Two round racks in an air gripper must move equally and in opposite directions, and one idler gear links them. Datum: the plane of the two rack axes, at the gear's own axis.

- Racks: module 1, 20° pressure angle, pitch lines 10.1 mm either side of the axis, teeth about 6 mm wide at the pitch line. Travel is 20 mm.
- Fixed axle, 5.97 mm in diameter, hardened.
- Pocket: 23 mm across, floor 4 mm below the datum.
- Above: a wave washer, 6.2 x 9.5 mm, presses down with about 30 N and needs the gear's top at 3.5 mm.
- The gear is lowered in last, between racks already in place.
- Tooth load: small in normal work, 141 N on each rack when a finger is blocked.
- Backlash about 0.1 mm.
- Volume: 5,000 a year, grease-lubricated.

Pitch lines 10.1 mm from the axis suit a pitch radius of 10 mm, which at module 1 means 20 teeth. The extra 0.1 mm opens 0.07 mm of backlash, and thinning the teeth by 0.03 mm brings it to 0.1. Over the tips the gear measures 22 mm and clears the pocket by 0.5 mm all round.

The teeth are 7 mm wide. A blocked finger bends them with 141 / (6 × 1 × 0.32) = 73 MPa, which is light for C45. The gear is turned and hobbed from bar, then hardened for wear, because the same teeth rock back and forth all the time. The bore is ground afterwards to run true on the axle.

A hub, 12 mm across and 0.5 mm high, carries the gear on the pocket floor, so the teeth do not rub there. The lower ends of the teeth are bevelled by 0.8 mm at the tips, which lets them find the rack gaps as the gear is lowered in.

The model, in CadQuery:

```python
"""Pinion, hub down. The origin is on its axis in the top face, 3.5 mm above the plane of the rack axes."""

from math import acos, cos, pi, radians, sin, tan
import cadquery as cq

EDGE = 0.3
MODULE = 1
TEETH = 20
PRESSURE_ANGLE = 20
PITCH_R = MODULE * TEETH / 2
TOOTH_THINNING = 0.03  # on the pinion, for 0.1 of backlash in all
PINION_W, HUB_D, HUB_H = 7, 12, 0.5
TOOTH_LEAD = 0.8  # the teeth's lower ends are bevelled over their working depth, to slide into mesh
AXLE = 6


def polar(r, angle):
    return r * cos(angle), r * sin(angle)


def involute(r, side, turn):
    """The point at radius r on one flank of the pinion tooth that lies at the angle turn from +X."""
    pitch, here = radians(PRESSURE_ANGLE), acos(min(1, PITCH_R * cos(radians(PRESSURE_ANGLE)) / r))
    angle = pi / 2 / TEETH - TOOTH_THINNING / 2 / PITCH_R + tan(pitch) - pitch - tan(here) + here
    return polar(r, turn + side * angle)


root, base, tip = PITCH_R - 1.25 * MODULE, PITCH_R * cos(radians(PRESSURE_ANGLE)), PITCH_R + MODULE
flank = [base + (tip - base) * k / 4 for k in range(5)]
step = 2 * pi / TEETH

outline = cq.Workplane("XY").moveTo(*involute(root, -1, 0))
for i in range(TEETH):
    turn = i * step
    outline = (
        outline.lineTo(*involute(base, -1, turn))
        .spline([involute(r, -1, turn) for r in flank[1:]], includeCurrent=True)
        .threePointArc(polar(tip, turn), involute(tip, 1, turn))
        .spline([involute(r, 1, turn) for r in flank[-2::-1]], includeCurrent=True)
        .lineTo(*involute(root, 1, turn))
        .threePointArc(polar(root, turn + step / 2), involute(root, -1, turn + step))
    )

bevel = (
    cq.Workplane("XZ")
    .polyline([
        (tip - 2 * MODULE, -PINION_W),
        (tip + 2 * MODULE, -PINION_W),
        (tip + 2 * MODULE, 2 * TOOTH_LEAD - PINION_W),
    ])
    .close()
    .revolve(360, (0, 0), (0, 1))
)
hub = cq.Workplane("XY").workplane(offset=-PINION_W - HUB_H).circle(HUB_D / 2).extrude(HUB_H)

pinion = (
    outline.close()
    .extrude(-PINION_W)
    .cut(bevel)
    .union(hub)
    .faces(">Z").workplane(origin=(0, 0, 0))
    .cskHole(AXLE, AXLE + 2 * EDGE, 90)
    .faces("<Z").workplane(origin=(0, 0, 0))
    .cskHole(AXLE, AXLE + 2 * EDGE, 90)
)

result = pinion
```
